- Shell of a pocket torch, holding cells, button and a tilting lamp head; 50,000 a year.
- Datum: x from the rear end, y from the middle, z from the underside, mm.
- Two CR2032 cells at x 19.5 and 42, z 2.3 to 5.5; contact strips above them, at z 7.1, with a finger that reaches down behind each cell.
- Board, z 2.3 to 3.1, held at (59.2, ±7.8). Button above it, 9.8 across, its 12 mm flange below z 5.6.
- Head's knuckle, 13 wide, radius 3.5, on a 2.5 mm pin at x 3.6, z 13.2. It turns 170 degrees. A 2.5 mm ball presses it from below with up to 7 N; two wires pass at its −y end.
- Wires, 0.6 across: these two run along the −y wall to the board, and two more along the +y wall from the contacts to the board.
- Cover, 1.5 thick, hooked into the rear wall by a tongue 8 wide, z 1.5 to 2.5, and held by 1.7 mm thread-forming screws at (30.75, −6.5) and (74, 0).
- Holder, entered nose first: 25.4 wide, 8.8 high, x 9.6 to 19.4, with sprung bumps that reach down to z 8.2 at x 14.5, y ±7.3.
- 1 m falls, light rain.

Button, contacts, board and cells load from below, so the body is one injection moulded PC-ABS shell, open underneath, with 1.5 mm walls. That keeps the top closed against rain, but for the button, the wires' arch and the hole where the hinge pin goes in. That hole is 3 mm across, and the pin ends inside the ear, 2.7 mm short of its outside, so left open it would let rain run through to the contact below. Once the pin is in, a dab of neutral-cure silicone sealant, of a grade safe on polycarbonate, closes the hole against the pin's end. An acid-cure one could corrode the contact. The arch, about 4.5 by 2 mm where it goes through the top, would let in rain that runs under the knuckle. The wires move in it as the head tilts, so it is packed with stiff silicone grease, not sealant, from below before the cover goes on. Both are put in at assembly, so the model shows the two openings empty.

At the rear, two ears carry the hinge. They are 26.4 mm wide, more than the holder's 25.4 mm, so they also stop the body as it slides in. They are cored from below to avoid thick plastic, though the far ear, at +y, keeps 3.2 mm beside the knuckle for the pin to grip, and may sink there. A ledge between them stops the head at 170 degrees. The ball and its spring sit in a blind well, so no hole opens there. Recesses in the top take the holder's bumps.

In a fall the cells must not crush their contacts. Cross walls and ribs stop them sideways, and four rests over each cell, 0.2 mm clear, limit its lift. Studs under the roof take the strips and are heat staked, as are two posts for the board. A ring round the button's hole gives its flange a seat at z 5.6.

The part in CadQuery (millimetres):

```python
"""Body."""

from math import cos, hypot, radians, sin, sqrt, tan
import cadquery as cq

WALL = 1.5
RIB = 1.0
PLAY = 0.2
EDGE_R = 0.5
SIDE_DRAFT, RIB_DRAFT, SHUT_OFF = 1.5, 0.5, 3
SLIP = 0.1
EASE = 0.06  # the room round a catch in its notch
WIDE = 40  # more than any piece is wide
BODY = [(0, 12.5, 0), (44, 12.5, 300), (81.6, 11.6, 5.5)]
BODY_H, BODY_R, NOSE_R = 8.6, 0.8, 2.6  # the top edge's radius grows toward the nose
CROWN_X, CROWN_R = BODY[1][0], 200
HINGE_X, HINGE_Z, KNUCKLE_R, KNUCKLE_W = 3.6, 13.2, 3.5, 13
EAR_L, EAR_W, EAR_SLOPE, EAR_DRAFT = 9.6, 26.4, 51, 2
EAR_CORE = (9.8, 11.3)  # from and to y: the hollow in each ear
HINGE_D = 2.5
WAY_D = 4.4
WAY_W = 1.4
STOP_X = 1.7  # from so far off the pin, the open head's flat top lies on a ledge between the ears
BALL_D, WELL_TOP, WELL_FLOOR = 2.5, 9.3, 3.8  # a sprung ball in a blind well clicks in the knuckle's flutes
BUTTON_X = 59.2
BUTTON_D = 9.8
BUTTON_TOP = 11.6
SEAT_X, SEAT_R, SEAT_SPREAD, SEAT_RISE = 45, 6.6, 8, 0.8  # the raised seat round the button
SEAT_H, SEAT_DRAFT, SEAT_EDGE_R = 2, 12, 0.7  # its rim
FLANGE_D = 12
FLANGE_Z = 5.6
WEB_W = 6.8  # a web joins the flange's seat to the wall behind it
PILOT_D, PILOT_END, BOSS_D = 1.4, 5.5, 3.7
TONGUE_W = 8
STUD_D, STAKE_D, STAKE_H = 1.4, 2.8, 0.5  # heat stakes
CELL_D = 20
CELL_H = 3.2
CELLS_X = (19.5, 42)
CELL_Z = 2.3
REST_PITCH, REST_GAP, STOP_Y = 10, 0.2, (4.6, 8)  # four rests keep each cell off the strips, and two stops for each guard the contact finger between the cells
STRIP_T = 0.2
STUD_Y = 2.1
LEAF_Y = 6.5
RIM_REACH = 5.7
RIM_SKEW = 24
MIDDLE_X, ROOF_Z = sum(CELLS_X) / 2, BODY_H - WALL
SCREWS = [(MIDDLE_X, -6.5), (74, 0)]  # one takes the contacts' push on the cells, and one holds the nose
BOARD_Z, BOARD_T = 2.3, 0.8
POSTS, POST_TIP = [(BUTTON_X, -7.8), (BUTTON_X, 7.8)], 2.6
LANE_Y, GRIP_W = 9.35, 1.1  # each pair of wires runs along a side wall, pressed into slots in the cross walls
SWING = 170
PLATE_T = 1.2
SWIVEL_X = 14.5
LIP_Y = 6.3
CATCH = 0.4
CATCH_W = 2
CATCH_RAMP = 20
SPREAD = 0.6
EAR_Y = KNUCKLE_W / 2 + 1.25 * PLAY
REAR_WALL_X, FRONT_WALL_X = CELLS_X[0] - CELL_D / 2 - PLAY - RIB / 2, CELLS_X[1] + (CELL_D + RIB + SLIP) / 2
STOP_REACH = sqrt((CELL_D / 2) ** 2 - STOP_Y[0] ** 2)  # from a cell's middle to where its can meets the stops
STOPS_X, STOPS_END = CELLS_X[0] + STOP_REACH + RIB / 2, CELLS_X[1] - STOP_REACH - PLAY
OVER = cq.Location((0, 0, 0), (1, 0, 0), 180)
PLUS_AT = cq.Location((CELLS_X[0], 0, ROOF_Z), (0, 0, 1), -RIM_SKEW) * cq.Location((-CELL_D / 2 - RIM_REACH, 0, 0)) * OVER
LINK_AT = cq.Location((CELLS_X[1] - CELL_D / 2 - RIM_REACH, 0, ROOF_Z)) * OVER
MINUS_AT = cq.Location((CELLS_X[1], LEAF_Y, ROOF_Z), (0, 0, 1), -90) * OVER


def plan(rows, inset):
    """A symmetric outline from its rows."""
    points = [(x, -y) for x, y, _ in rows] + [(x, y) for x, y, _ in rows[::-1]]
    outline = cq.Workplane("XY").polyline(points).close().offset2D(-inset, "intersection").val()
    for x, y, radius in rows:
        if radius:
            corners = [v for v in outline.Vertices() if hypot(v.X - x, abs(v.Y) - y) < 2 * inset]
            outline = outline.fillet2D(radius - inset, corners)
    return outline


def pad(x, y, length, width, root, tip, draft=RIB_DRAFT):
    """A drafted rib or pocket about (x, y)."""
    prism = cq.Workplane("XY").rect(length, width).extrude(abs(tip - root), taper=draft)
    if tip < root:
        prism = prism.rotate((0, 0, 0), (1, 0, 0), 180)
    return prism.translate((x, y, root))


def boss(x, y, diameter, root, tip, draft=RIB_DRAFT):
    """A drafted boss or hole about (x, y)."""
    height = abs(tip - root)
    return cq.Solid.makeCone(
        diameter / 2, diameter / 2 - height * tan(radians(draft)), height,
        pnt=cq.Vector(x, y, root), dir=cq.Vector(0, 0, 1 if tip > root else -1))


def cross_pin(x, z, diameter, start, end):
    """A cylinder along y."""
    return cq.Solid.makeCylinder(diameter / 2, end - start, pnt=cq.Vector(x, start, z), dir=cq.Vector(0, 1, 0))


def stake(grip, staked):
    """A stud on z = 0, as moulded or with its head formed."""
    length = grip if staked else grip + STAKE_H * (STAKE_D / STUD_D) ** 2
    stud = cq.Workplane("XY").circle(STUD_D / 2).extrude(length)
    if staked:
        stud = stud.union(cq.Workplane("XY", origin=(0, 0, grip)).circle(STAKE_D / 2).extrude(STAKE_H))
    return stud.val()


def arch(plane, width, height, draft, radius):
    """A drafted outline standing on the workplane's x axis, with rounded top corners."""
    lean, middle = radians(draft), radians(45 + draft / 2)
    y = height - radius
    x = width / 2 - (radius + y * sin(lean)) / cos(lean)
    side = (x + radius * cos(lean), y + radius * sin(lean))
    bend = (x + radius * cos(middle), y + radius * sin(middle))
    return (
        plane.moveTo(-width / 2, 0)
        .lineTo(width / 2, 0)
        .lineTo(*side)
        .threePointArc(bend, (x, height))
        .lineTo(-x, height)
        .threePointArc((-bend[0], bend[1]), (-side[0], side[1]))
        .close()
    )


def crown(x):
    """The height of the body's top: flat, then falling in an arc."""
    return BODY_H - max(x - CROWN_X, 0) ** 2 / (2 * CROWN_R)


def roof(x):
    """The middle of the top wall, where ribs and bosses start."""
    return crown(x) - WALL / 2


def hull(inset):
    """The body without its ears, from the rear end on, lofted through sections along its taper and round its nose."""
    (_, wide, _), (length, narrow, corner) = BODY[1:]
    sections = []
    for share, turn in [(k / 16, 0) for k in range(16)] + [(1, radians(angle)) for angle in range(0, 91, 15)]:
        along = share * (length - corner - CROWN_X)
        x = CROWN_X + along + (corner - inset) * sin(turn)
        half = wide - (wide - narrow) * along / (length - CROWN_X) - corner + (corner - inset) * cos(turn)
        radius = (BODY_R + (NOSE_R - BODY_R) * ((x - CROWN_X) / (length - CROWN_X)) ** 2) * (1 - inset / NOSE_R)
        height = crown(x) - inset - radius * (1 - cos(turn)) ** 2
        plane = cq.Workplane("YZ", origin=(x, 0, 0))
        sections.append(arch(plane, 2 * half, height, SIDE_DRAFT, radius * (1 - (1 - cos(turn)) ** 2 / 2)))
    front = cq.Solid.makeLoft([section.val() for section in sections])
    lean = BODY_H * tan(radians(SIDE_DRAFT))
    behind = (
        cq.Workplane("XZ")
        .polyline([(inset - lean, -BODY_H), (inset + 2 * lean, 2 * BODY_H), (-BODY_H, 2 * BODY_H), (-BODY_H, -BODY_H)])
        .close()
        .extrude(WIDE, both=True)
    )
    return sections[0].extrude(-CROWN_X).union(front).cut(behind)


def ear_outline(inset):
    """The hinge ears seen from the side."""
    radius, slope, lean = KNUCKLE_R - inset, radians(EAR_SLOPE), radians(RIB_DRAFT)
    front = (HINGE_X + radius * sin(slope), HINGE_Z + radius * cos(slope))
    rear = (HINGE_X - radius * cos(lean), HINGE_Z + radius * sin(lean))
    foot = (rear[0] - (HINGE_Z + 0.1) * sin(lean), rear[1] - (HINGE_Z + 0.1) * cos(lean))
    run = EAR_L - inset - HINGE_Z * tan(lean) - front[0]
    return (
        cq.Workplane("XZ")
        .moveTo(*foot)
        .lineTo(*rear)
        .threePointArc((HINGE_X, HINGE_Z + radius), front)
        .lineTo(front[0] + run, front[1] - run * tan(slope))
        .lineTo(EAR_L - inset, foot[1])
        .close()
    )


def ear(y, width, inset, draft):
    """The ears' form, so wide about y."""
    form = pad(0, y, WIDE, width, 0, HINGE_Z + 2 * KNUCKLE_R, draft)
    return form.intersect(ear_outline(inset).extrude(WIDE, both=True))


def bumps(width, spread=0):
    """The holder's bumps, ramped both ways."""
    rise = CATCH + 2 * PLAY
    run = rise / tan(radians(CATCH_RAMP))
    bump = (
        cq.Workplane("XZ", origin=(0, 0, BODY_H - CATCH))
        .polyline([(0, 0), (run, rise), (-run, rise)])
        .close()
        .extrude((width + spread) / 2, both=True)
    )
    y = LIP_Y + (CATCH_W + spread) / 2
    return bump.translate((0, -y, 0)).union(bump.translate((0, y, 0)))


def button_seat():
    """The raised tongue round the button. It has a rounded rim, and runs out into the top."""
    flare = SEAT_H * tan(radians(SEAT_DRAFT))
    middle, radius, rear = BUTTON_X - SEAT_X, SEAT_R + flare, -RIB - flare
    spread = radians(SEAT_SPREAD)
    half = (radius + (middle - rear) * sin(spread)) / cos(spread)
    x, y = middle + radius * sin(spread), radius * cos(spread)
    return (
        cq.Workplane("XY", origin=(0, 0, -SEAT_H))
        .moveTo(rear, -half)
        .lineTo(x, -y)
        .threePointArc((middle + radius, 0), (x, y))
        .lineTo(rear, half)
        .close()
        .extrude(SEAT_H, taper=SEAT_DRAFT)
        .faces(">Z")
        .edges("not <X")
        .fillet(SEAT_EDGE_R)
        .rotate((0, 0, 0), (0, 1, 0), -SEAT_RISE)
        .translate((SEAT_X, 0, crown(SEAT_X)))
    )


def knuckle_room():
    """The gap between the ears. The ledge at its back stops the open head."""
    turn = radians(SWING)
    front, rear = (
        (HINGE_X + x * cos(turn) - KNUCKLE_R * sin(turn), HINGE_Z + x * sin(turn) + KNUCKLE_R * cos(turn))
        for x in (STOP_X, 2 * KNUCKLE_R))
    ledge = (
        cq.Workplane("XZ")
        .polyline([front, rear, (rear[0], BODY_H), (front[0] + EASE, BODY_H)])
        .close()
        .extrude(WIDE, both=True)
    )
    return pad(0, 0, WIDE, 2 * EAR_Y, HINGE_Z + KNUCKLE_R + 1, BODY_H).cut(ledge)


def hinge_bore():
    """The pin's seats in both ears, and its way in through the far ear's outer wall, closed with sealant once the pin is in."""
    seats = cross_pin(HINGE_X, HINGE_Z, HINGE_D + SLIP, -sum(EAR_CORE) / 2, WIDE)
    return cq.Workplane(obj=seats).union(cross_pin(HINGE_X, HINGE_Z, HINGE_D + EDGE_R, sum(EAR_CORE) / 2, WIDE))


def wire_way():
    """An arch in the near ear, open to the knuckle's end and down into the body. It is packed with grease round the wires."""
    top = HINGE_Z + WAY_D / 2
    way = arch(cq.Workplane("XZ", origin=(HINGE_X, 0, 0)), WAY_D + PLAY + SLIP, top, RIB_DRAFT, WAY_D / 2).extrude(WIDE)
    return way.intersect(
        pad(0, SLIP - EAR_Y - WAY_W / 2, WIDE, WAY_W + 2 * top * tan(radians(SHUT_OFF)), 0, top + SLIP, SHUT_OFF))


def tongue_slot():
    """Through the rear wall."""
    return cq.Workplane("XY", origin=(0, 0, WALL)).box(
        2 * (WALL + PLAY), TONGUE_W + 2 * PLAY, RIB + PLAY, centered=(True, True, False))


def ball_well():
    """Guides the head's detent ball and its spring."""
    return boss(HINGE_X, 0, BALL_D + 1.5 * SLIP, WELL_TOP, WELL_FLOOR)


staked = True  # heads formed, as after assembly; False gives the part as moulded

pocket = CELL_D / 2 + PLAY
board_top, rest_z = BOARD_Z + BOARD_T, CELL_Z + CELL_H + REST_GAP

# Outside: ears, hull and button seat
body = ear(0, EAR_W, 0, EAR_DRAFT)
body = (
    body.edges()
    .filter(lambda e: abs(e.Center().y) > 1 and e.Center().z > 1 and e.Center().x < EAR_L - 1)
    .fillet(EDGE_R)
)
body = body.cut(knuckle_room()).union(hull(0)).union(button_seat())

# Inside: the room, the cover's rebate and the ears' hollows
body = body.cut(hull(WALL))
body = body.cut(cq.Workplane(obj=plan(BODY, RIB)).toPending().extrude(WALL, taper=SIDE_DRAFT))
for side in (-1, 1):
    body = body.cut(ear(side * sum(EAR_CORE) / 2, EAR_CORE[1] - EAR_CORE[0], WALL + PLAY, RIB_DRAFT))

# Cell pockets: cross walls that grip the wires, stops, side ribs and rests
half = BODY[0][1] - (WALL + PLAY) / 2
for x, y, width, sides in ((REAR_WALL_X, (RIB - half) / 2, half + RIB, (-1,)), (FRONT_WALL_X, 0, 2 * half, (-1, 1))):
    body = body.union(pad(x, y, RIB + SLIP, width, roof(x), CELL_Z))
    for side in sides:
        body = body.cut(pad(x, side * LANE_Y, 2 * RIB, GRIP_W + SLIP, WALL, crown(x) - WALL - EASE))
body = body.union(pad((HINGE_X + REAR_WALL_X) / 2, 0, REAR_WALL_X - HINGE_X, RIB + SLIP, roof(0), WELL_FLOOR - RIB))  # braces the rear wall on the ball's well
for side in (-1, 1):
    body = body.union(pad(STOPS_X, side * sum(STOP_Y) / 2, RIB + SLIP, STOP_Y[1] - STOP_Y[0], roof(0), CELL_Z))
    body = body.union(pad((STOPS_X + STOPS_END) / 2, side * (STOP_Y[0] + (RIB + SLIP) / 2), STOPS_END - STOPS_X, RIB + SLIP, roof(0), CELL_Z))
    for x in CELLS_X:
        body = body.union(pad(x, side * (pocket + WALL / 2), RIB + PLAY, WALL, roof(0), CELL_Z))
for x in CELLS_X:
    for dx in (-REST_PITCH / 2, REST_PITCH / 2):
        for y in (-REST_PITCH / 2, REST_PITCH / 2):
            body = body.union(boss(x + dx, y, STUD_D, roof(0), rest_z))
for place in (PLUS_AT, LINK_AT, MINUS_AT):  # studs for the strips
    for y in (-STUD_Y, STUD_Y):
        body = body.union(cq.Workplane(obj=stake(STRIP_T, staked).moved(place * cq.Location((0, y, 0)))))

# Posts for the board, and bosses and a slot for the cover
for x, y in POSTS:
    body = body.union(boss(x, y, POST_TIP, roof(x), board_top))
    body = body.union(cq.Workplane(obj=stake(BOARD_T, staked).moved(cq.Location((x, y, board_top)) * OVER)))
for x, y in SCREWS:
    body = body.union(boss(x, y, BOSS_D, roof(x), WALL))
body = body.cut(tongue_slot())
for x, y in SCREWS:
    body = body.cut(boss(x, y, PILOT_D, WALL, PILOT_END))

# The button's hole and the seat of its flange
body = body.union(boss(BUTTON_X, 0, FLANGE_D + PLAY, roof(BUTTON_X), FLANGE_Z))
body = body.union(pad(FRONT_WALL_X + RIB, 0, 2 * RIB, WEB_W, roof(BUTTON_X), FLANGE_Z))
body = body.cut(boss(BUTTON_X, 0, BUTTON_D + 1.5 * PLAY, BUTTON_TOP, FLANGE_Z - 1))

# The hinge's bearings, the ball's well and recesses for the holder's bumps
for z in (WELL_TOP, WELL_FLOOR - RIB):
    body = body.union(boss(HINGE_X, 0, BALL_D + 2 * PLATE_T, roof(0), z))
body = body.cut(hinge_bore()).cut(wire_way()).cut(ball_well())
body = body.cut(bumps(CATCH_W + 3 * PLAY, SPREAD).translate((SWIVEL_X, 0, -EASE)))

result = body
```
